The lift cylinder of a telescopic mast pushes up on two 12 mm lugs at the top of a moving stage, a channel 252 wide with a 10 mm web whose flat part is 192 wide. The lugs stand 38 either side of the middle, and the push of 26.5 kN acts 47 in front of the web's face, so it bends the web; this part must carry that moment from the lugs out towards the channel's flanges. The cylinder's 45 mm rod passes with its nearest side 24.5 from the web's face, and with the mast down a fixed tie lies close in front of the web, its top 125 below the stage's top edge; four are needed a year.

26.5 kN at 52 mm from the web's middle is a moment of 1.38 kN m, which tries to pull the web out at one level and push it in at the other. Taken as two strips 60 mm high, each lug pulls with 11.5 kN, 83 mm from the flange. The bare 10 mm web would see about 950 MPa there, and would yield.

A doubling plate of 20 mm S355 brings that to about 240 MPa without counting the web. The bare web left beside it, 26 mm short of the flange's middle, sees about 300, still under its yield of 355. I make it 190 wide, which fills the web's flat and stops short of the bends, and 120 high, so both strips have their full height and the lower edge stays 5 mm above the tie. The rod still passes 4.5 mm in front. It is a plain laser-cut rectangle with 5 mm corners, welded to the web, and the lugs are welded onto it.

The model, in FreeCAD:

```python
"""Ram plate. Takes the ram lugs' moment out towards the moving stage's flanges.
x runs across from the stage's middle. y is the height above the ground with the mast down; the plate's top is level with the stage's, at 1860.
z runs from the plate's front, at 0, to the web's face."""

import FreeCAD as App
import Part
from FreeCAD import Vector

THICK_PLATE = 20
MAST_TOP = 1860
RAM_PLATE_W = 190
RAM_PLATE_H = 120


def block(xs, ys, zs, radius):
    """A box with its edges along z rounded."""
    box = Part.makeBox(xs[1] - xs[0], ys[1] - ys[0], zs[1] - zs[0], Vector(xs[0], ys[0], zs[0]))
    upright = [e for e in box.Edges if e.BoundBox.ZLength > (zs[1] - zs[0]) / 2]
    return box.makeFillet(radius, upright)


def both(half):
    return -half, half


result = block(both(RAM_PLATE_W / 2), (MAST_TOP - RAM_PLATE_H, MAST_TOP), (0, THICK_PLATE), 5)
Part.show(result)
```
